Each of a filling machine's two columns has a cable duct, 22 deep, cut into its inner face. Its lower part is open to view and to splashes and needs closing; 400 pieces a year.

Heights are from the deck, widths from the column's mid-depth. The duct starts at 15, is at most 80 wide, and runs up behind a pump housing whose underside is at 235. The column's face is 110 wide. It has M4 threads at ±44, at heights of 42 and 222. The moving table passes 42 away from the face.

The cover carries no load. It comes off when a lead is changed, with the pump housing in place, and it is wiped daily with water and detergent.

A flat plate does the job: 304 sheet, 1.5 mm, laser-cut and brushed, with no bends.

It is 107 wide, so it overlaps the 80 mm duct by 13.5 on each side and stays within the column's 110. Its height of 232 runs from 1 above the deck to 233. That leaves 2 under the pump housing, so the plate comes straight off the face without disturbing the housing.

Four 4.5 holes take M4 button screws, whose low heads wipe clean. The holes lie symmetrically about the middle of the width, so the same plate fits both columns. The corners have a 2 mm radius and all edges are deburred after cutting, so they don't cut a hand or a cloth. It isn't sealed: it stops splashes, and the duct's own sill, 15 high, keeps standing liquid out.

CAD program (CadQuery, mm):

```python
"""Duct cover. Origin: the middle of its lower edge, 1 above the deck, on the side that lies against the column; y runs up."""

import cadquery as cq

SHEET = 1.5
COLUMN_D = 110
CLAD_INSIDE = COLUMN_D - 2 * SHEET
COVER_H, COVER_SCREWS = 232, [(y, z) for y in (-44, 44) for z in (42, 222)]
CLEAR = {3: 3.4, 4: 4.5, 5: 5.5, 6: 6.6, 8: 9}

cover = (
    cq.Workplane("XY")
    .box(CLAD_INSIDE, COVER_H, SHEET, centered=(True, False, False))
    .edges("|Z")
    .fillet(2)
)
screw_holes = (
    cq.Workplane("XY")
    .pushPoints([(y, z - 1) for y, z in COVER_SCREWS])
    .circle(CLEAR[4] / 2)
    .extrude(SHEET)
)

result = cover.cut(screw_holes)
```
